- Product: a drum lifter steered by hand. This part holds the unlock button next to the left grip and houses its air valve.
- Datum: the button's axis, and the outer face that it stands on.
- Button: standard 22 mm head for a 22.5 mm hole, bezel 28.4 mm across.
- Valve under it: 27 x 28 mm, reaching 42 mm below the face. Two 4 mm tubes leave at its lower end.
- Handlebar: 22 mm stainless tube. Its centre line runs 34.5 mm from the button's axis and 11 mm above the face, so the tube just touches the face's plane.
- Service lid: 47.4 x 45 x 2 mm, on four M3 spacers 30 mm long in a 36 x 30 mm pattern. It stands on the handlebar's side of the valve, its inner face 14.5 mm from the button's axis.
- Push on the button: 100 N.
- Wiped daily; 20 a year.

The button hangs off the side of the handlebar, so the strip between them decides the thickness. A push of 100 N at 34.5 mm bends it with 3.45 N m. Over 52 mm of width, 2 mm sheet sees 100 MPa; 1.5 mm would see 177, close to the yield of stainless 304.

The button's face is 58 mm long and runs 6 mm past the handlebar's centre line, which gives the weld metal on both sides of the tube. Housing and bracket are thus one laser-cut and folded sheet, with no separate clamp to loosen.

Opposite the lid stands the screwed face, with four 3.4 mm holes for the spacers. Two cheeks close the sides and end flush with the lid. The housing is 52 mm wide, so valve and spacers fit side by side. At the bottom the sheet slopes inward to 72 mm below the button's face; the lid ends higher, and the tubes leave through the opening under it.

CAD program (FreeCAD, mm):

```python
"""Left pod: origin on the edge between button face and screwed face, 17.5 mm from the button's axis; x toward the handlebar, z up out of the button face."""

import math

import FreeCAD as App
import Part
from FreeCAD import Vector

CLEAR = {3: 3.4, 4: 4.5, 5: 5.5, 6: 6.6}
PANEL_HOLE = 22.5
POD_W, POD_D, POD_H, POD_TOE = 52, 36, 54, (12, 72)
POD_T = 2  # sheet and inner bend radius
POD_FREE = 2 * POD_T + 1
POD_SCREWS = (36, 30)
POD_SCREW_Z = -25
BUTTON_X = 17.5
LEFT_POD_REACH = 52


def outline_of(corners, place):
    """A polygon; a corner's third number is its radius."""
    points = [Vector(c[0], c[1], 0) for c in corners]
    bends = []
    for k, (p, c) in enumerate(zip(points, corners)):
        if len(c) == 3:
            r = c[2]
            a = (points[k - 1] - p).normalize()
            b = (points[(k + 1) % len(points)] - p).normalize()
            half = a.getAngle(b) / 2
            start = p + a * (r / math.tan(half))
            middle = p + (a + b).normalize() * (r / math.sin(half) - r)
            end = p + b * (r / math.tan(half))
            bends.append((start, middle, end))
        else:
            bends.append((p,))
    edges = []
    for k, bend in enumerate(bends):
        edges.append(Part.LineSegment(bends[k - 1][-1], bend[0]).toShape())
        if len(bend) == 3:
            edges.append(Part.Arc(*bend).toShape())
    face = Part.Face(Part.Wire(edges))
    face.Placement = place
    return face


def upright(y):
    """The XZ plane at y."""
    return App.Placement(Vector(0, y, 0), App.Rotation(Vector(1, 0, 0), 90))


def folded(line, place, r, t):
    """The section of a folded sheet: the metal lies to the left of the line."""
    points = [Vector(x, y, 0) for x, y in line]
    ways = [(b - a).normalize() for a, b in zip(points, points[1:])]
    near, far = [], []
    for k, p in enumerate(points):
        a, b = ways[max(k - 1, 0)], ways[min(k, len(ways) - 1)]
        q = p + Vector(-a.y - b.y, a.x + b.x, 0) * (t / (1 + a.dot(b)))
        radii = ((), ()) if a is b else ((r + t,), (r,)) if a.cross(b).z > 0 else ((r,), (r + t,))
        near.append((p.x, p.y, *radii[0]))
        far.append((q.x, q.y, *radii[1]))
    return outline_of(near + far[::-1], place)


def grid(w, h):
    return [(x * w / 2, y * h / 2) for x in (-1, 1) for y in (-1, 1)]


def pod_shell(top_l):
    """Screwed face, button face, sloping toe and two cheeks."""
    side, (toe_x, toe_z), free = POD_W / 2, POD_TOE, POD_FREE
    spine = folded([(top_l, 0), (0, 0), (0, -POD_H), (toe_x, -toe_z)], upright(free - side), POD_T, POD_T)
    spine = spine.extrude(Vector(0, 2 * (side - free), 0))
    top = Part.makeBox(top_l - free, POD_W, POD_T, Vector(free, -side, -POD_T))
    level = App.Placement(Vector(0, 0, -free), App.Rotation())
    wrap = folded([(10, side), (0, side), (0, -side), (10, -side)], level, POD_T, POD_T)
    wrap = wrap.extrude(Vector(0, 0, free + 2 - POD_H))
    cheek = [(free, -POD_T - 0.7), (POD_D - 2, -POD_T - 0.7), (POD_D - 2, -POD_H), (POD_D - toe_x, -toe_z), (toe_x, -toe_z), (free, -POD_H - 6)]
    cheeks = [outline_of(cheek, upright(y)).extrude(Vector(0, POD_T, 0)) for y in (side - POD_T, -side)]
    shell = spine.multiFuse([top, wrap] + cheeks).removeSplitter()

    holes = [Part.makeCylinder(PANEL_HOLE / 2, POD_T, Vector(BUTTON_X, 0, -POD_T))]
    for y, z in grid(*POD_SCREWS):
        holes.append(Part.makeCylinder(CLEAR[3] / 2, POD_T, Vector(0, y, POD_SCREW_Z + z), Vector(1, 0, 0)))
    return shell.cut(Part.makeCompound(holes))


result = pod_shell(LEFT_POD_REACH + 6)
Part.show(result)
```
